- First link of a scissor that raises a toy fish: a hand-driven slider pushes its foot, and it passes the motion upward.
- Datum: its crossing pivot, x along the link toward the upper end.
- Foot, x = −20 mm: turns on a 5 mm wooden journal fixed in the slider.
- Crossing, x = 0, and upper end, x = +14.5 mm: pegs with 4 mm ends, 3 mm long, are fixed in this link. Other links turn on them.
- The link swings from 41.5° to 63° above level.
- A fixed post in the same layer, 12 mm across, comes within 16.2 mm of the link's centreline, measured to the post's centre.
- The syringe's thumb pad, held upright in the slider, also reaches into this layer. Its face stands 6.5 mm from the foot's centre, beyond the link's lower end.
- Worst push on the foot: 50 N, level, with the mechanism blocked.
- Yearly quantity 20,000; assembled by hand, used dry indoors.

Blocked at its steepest, the link acts as a lever: 50 N × 20 mm × sin 63° = 0.89 N m of bending at the crossing. That sets the width.

I cut it by laser from 3 mm plywood as a plain bar with round ends, 11 mm wide and 45.5 mm long. At the crossing hole the section has 3 × (11³ − 3.92³) / (6 × 11) = 58 mm³, so the stress is about 15 MPa. The edge passes the post with 16.2 − 6 − 5.5 = 4.7 mm to spare.

The hole sizes decide what turns. The foot has a 5.2 mm hole, 0.2 mm free on its journal. The other two are 3.92 mm and grip their pegs, so those turn with this link.

The round end leaves 2.9 mm of wood around the foot's hole. It clears the thumb pad by 6.5 − 5.5 = 1 mm at every angle; a square end would strike it.

CAD program (CadQuery, mm):

```python
"""Drive link."""

import cadquery as cq

PLY = 3  # birch; set to the measured thickness of each lot
GRIP = 0.08  # interference of every tight hole; the plywood needs no glue
PEG_D = 4
JOURNAL_D, PEG_PLAY = 5, 0.2  # a pivot peg is pressed in up to its journal, which sets the play both ways
PEG_TIGHT, PEG_FREE = PEG_D - GRIP, JOURNAL_D + PEG_PLAY
SHORT_ARM = 14.5
FOOT_ARM = 20
ARM_END_D = 11


def link(lower, upper, *holes):
    """From its crossing, with the upper arm toward +x. The arms are slim and round."""
    outline = (
        cq.Workplane("XY")
        .pushPoints([((upper - lower) / 2, 0)])
        .slot2D(lower + upper + ARM_END_D, ARM_END_D)
    )
    for x, d in zip((-lower, 0, upper), holes):
        outline = outline.pushPoints([(x, 0)]).circle(d / 2)
    return outline.extrude(PLY)


result = link(FOOT_ARM, SHORT_ARM, PEG_FREE, PEG_TIGHT, PEG_TIGHT)
```
